A rack turns a valve's shaft through 90° in 23.6 mm of travel, and we need the gear between them, 300 a year. Axial places count from the circlip it rests against.

The shaft is 10 mm with two opposite keys, 3 wide, standing 6.2 from the axis, from 0.75 to 16.75. At 17.5 sits a ball bearing, which may be touched only on its inner ring, up to 15 in diameter. The rack has module 1.25 teeth at 20°, its pitch line 15 from the shaft's axis; the teeth reach from −1 to 14. With the valve shut, one key points at the rack and faces the middle of a gap between its teeth. The chamber round the gear is 33.5 in diameter.

Torque reverses and reaches 21 N m at stall. At assembly the rack slides in sideways from the bearing's side, by hand and out of sight. The room is greased, at 5 to 60 °C.

A pitch radius of 15 at module 1.25 gives 24 teeth, 32.5 over the tips, which leaves 0.5 to the chamber. The face is 14 wide. At stall the teeth carry 21 N m / 15 mm = 1,400 N, or about 235 MPa at the root by 1,400 / (14 × 1.25 × 0.34). That suits 42CrMo4, hobbed, then hardened against wear and ground.

A 15 mm hub takes the length to 17.5 and meets only the bearing's inner ring. The bore is 10.02, so the gear slides on, and two broached keyways share the reversing torque. A tooth is centred on each keyway, to meet the rack's gap with the valve shut. Teeth are thinned for 0.1 of backlash. On the bearing's side each gap has a countersink, which points the tooth ends so that they find the rack.

The model, in CadQuery:

```python
"""Pinion."""

from math import acos, cos, pi, radians, sin, tan
import cadquery as cq

PLAY = 0.05
SHAFT_D = 10
KEY_B = 3
HUB_BORE, KEYWAY_B, KEYWAY_TO = 10.02, KEY_B + PLAY, SHAFT_D / 2 + 1.4  # the hub slides on
MODULE, TEETH, PRESSURE, BACKLASH = 1.25, 24, 20, 0.1
PINION_W, PINION_L, HUB_D, HUB_R = 14, 17.5, 15, 0.8
ENTRY_D, ENTRY_R = 3.8, 15.2  # a countersink in each gap points the teeth that slide into the rack
PITCH_R = MODULE * TEETH / 2

base, root, tip = PITCH_R * cos(radians(PRESSURE)), PITCH_R - 1.25 * MODULE, PITCH_R + MODULE


def flank(r, side, turn=0):
    roll, pitch_roll = acos(min(base / r, 1)), radians(PRESSURE)
    a = (pi * MODULE / 2 - BACKLASH) / (2 * PITCH_R) + tan(pitch_roll) - pitch_roll - tan(roll) + roll
    return r * cos(turn + side * a), r * sin(turn + side * a)


# side 0 is the middle of a tooth, half a pitch further the middle of a gap
pitch = 2 * pi / TEETH
outline = cq.Workplane("XY").moveTo(*flank(root, -1))
for i in range(TEETH):
    t = i * pitch
    outline = (
        outline.lineTo(*flank(base, -1, t))
        .threePointArc(flank(PITCH_R, -1, t), flank(tip, -1, t))
        .threePointArc(flank(tip, 0, t), flank(tip, 1, t))
        .threePointArc(flank(PITCH_R, 1, t), flank(base, 1, t))
        .lineTo(*flank(root, 1, t))
        .threePointArc(flank(root, 0, t + pitch / 2), flank(root, -1, t + pitch))
    )

hub = cq.Workplane("XY").circle(HUB_D / 2).extrude(PINION_L)
pinion = outline.close().extrude(PINION_W).union(hub)

# the corner between the hub and the toothed face
pinion = pinion.edges(
    cq.selectors.BoxSelector(
        (-HUB_D / 2 - 0.1, -HUB_D / 2 - 0.1, PINION_W - 0.1),
        (HUB_D / 2 + 0.1, HUB_D / 2 + 0.1, PINION_W + 0.1),
        boundingbox=True,
    )
).fillet(HUB_R)

entry = cq.Solid.makeCone(0, ENTRY_D / 2, ENTRY_D / 2, pnt=cq.Vector(0, 0, -ENTRY_D / 2))
entries = (
    cq.Workplane("XY", origin=(0, 0, PINION_W))
    .polarArray(ENTRY_R, 180 / TEETH, 360, TEETH)
    .eachpoint(lambda loc: entry.moved(loc), useLocalCoordinates=True)
)
bore = cq.Workplane("XY").circle(HUB_BORE / 2).extrude(PINION_L)
keyway = cq.Workplane("XY").rect(2 * KEYWAY_TO, KEYWAY_B).extrude(PINION_L)

result = pinion.cut(entries).cut(bore).cut(keyway)
```
